- Anchors the rear end of an air-driven bellows to the cloth of a glove. Five per glove, 150,000 a year.
- Datum: a point on the cloth under the bellows' axis; forward is toward the fingertip.
- Holds an air coupler that is laid in from above. Its neck is 4.6 mm in diameter, 12 mm above the cloth and centred 8 mm behind the datum, between two 7.6 mm collars with 3.2 mm between them.
- The bellows pushes the coupler back with 13 N and pulls it forward with 7 N, at every stroke.
- A cover snaps on from above and keeps the coupler down. Its end plates are 2 mm thick, with outer faces 0.5 mm ahead of the datum and 18 mm behind it. Their legs are 11.2 mm apart inside, with hooks 1.2 mm high and 9.6 mm apart. The underside of its roof is at least 16 mm above the cloth.
- Fixed to neoprene through a 9 × 0.3 mm tape.

The thrust acts 12 mm above soft cloth, so the foot needs a long base: a plate 11 mm wide and 18.5 mm long. Four 1.6 mm holes let a button sewer fix it through the tape, on both sides of the load.

A fork rises from the plate and fills the gap between the collars, so it takes push and pull alike. It is 9 mm wide and about 3.2 mm thick at its foot. There 13 N × 9.4 mm gives 122 N mm, or about 8 MPa, which is low for ABS; 0.8 mm fillets ease the corners. The 4.8 mm bed opens upward with flanks flared by 22°, which guide the neck in.

The plate's lower part is narrower and leaves ledges for the cover's hooks. Small cheeks just inside the end plates stop the cover from sliding. Injection moulding suits 150,000 a year, and the mould parts at the ledges, so it needs no slide.

The model, in build123d:

```python
"""Root foot. Its fork stands between the coupler's collars, and takes the bellows' thrust and any pull on the tube"""

from build123d import *

STAY_THICK = 0.3
RISE = 12
FOOT_WIDE, FOOT_HIGH, HOOK, HOOK_HIGH, CHEEK, SNAP_PLAY = 11, 2.6, 0.8, 1.2, 1, 0.1
STITCH_HOLE, STITCH_PITCH = 1.6, 4.8  # for a button sewer
ROOT_LONG = 18.5
ROOT_FRONT = 0.5
ROOT_PLATE = 2
FORK_AT = -8
FORK_WIDE = 9
FORK_THICK = 3
FORK_OVER = 2.5
FORK_FLARE = 22
COLLAR = 7.6
LEDGE = HOOK_HIGH + SNAP_PLAY
DRAFT = 1
BARB = 4.6
UP = (Align.CENTER, Align.MIN)


def foot(rear, front, cheeks):
    """A flat foot that is sewn on like a button, through the stay tape. The hooks slide down its chamfers and catch under its ledges, beside the cheeks"""
    with BuildPart() as plate:
        with BuildSketch(Plane.XY.offset(LEDGE)), Locations((0, rear)):
            Rectangle(FOOT_WIDE, front - rear, align=UP)
        extrude(amount=FOOT_HIGH - LEDGE, taper=DRAFT)
        chamfer(plate.faces().sort_by(Axis.Z)[-1].edges().filter_by(Axis.Y), 0.6)
        with BuildSketch(Plane.XY.offset(LEDGE)), Locations((0, rear)):
            Rectangle(FOOT_WIDE - 2 * HOOK, front - rear, align=UP)
        extrude(amount=STAY_THICK - LEDGE, taper=DRAFT)
        with BuildSketch(Plane.XY.offset(LEDGE)), Locations(*((0, y) for y in cheeks)):
            Rectangle(FOOT_WIDE + 2 * HOOK, CHEEK)
        extrude(amount=FOOT_HIGH - LEDGE, taper=DRAFT)
    return plate.part


def stitch_holes(*rows):
    return [Solid.make_cylinder(STITCH_HOLE / 2, FOOT_HIGH, Plane((x * STITCH_PITCH / 2, y, 0))) for x in (-1, 1) for y in rows]


rear, inset = ROOT_FRONT - ROOT_LONG, ROOT_PLATE + SNAP_PLAY + CHEEK / 2
plate, bed = foot(rear, ROOT_FRONT, (rear + inset, ROOT_FRONT - inset)), BARB / 2 + SNAP_PLAY
flank = [tuple((Rot(0, 0, -FORK_FLARE) * Pos(bed, up)).position)[:2] for up in (0, COLLAR)]
with BuildPart() as piece:
    add(plate)
    with BuildSketch(Plane.XY.offset(LEDGE)), Locations((0, FORK_AT)):
        Rectangle(FORK_WIDE, FORK_THICK + 2 * SNAP_PLAY)
    extrude(amount=RISE + FORK_OVER - LEDGE, taper=DRAFT * 0.6)
    fillet(piece.edges().filter_by(Axis.X).sort_by_distance((0, FORK_AT, FOOT_HIGH))[:2], 0.8)
    with BuildSketch(Plane.XZ.offset(-FORK_AT)), Locations((0, RISE)):
        Circle(bed)
        Polygon(*flank, *((-x, z) for x, z in reversed(flank)), align=None)
    extrude(amount=FORK_THICK, both=True, mode=Mode.SUBTRACT)
    add(stitch_holes(FORK_AT - STITCH_PITCH, FORK_AT + STITCH_PITCH), mode=Mode.SUBTRACT)

result = piece.part
```
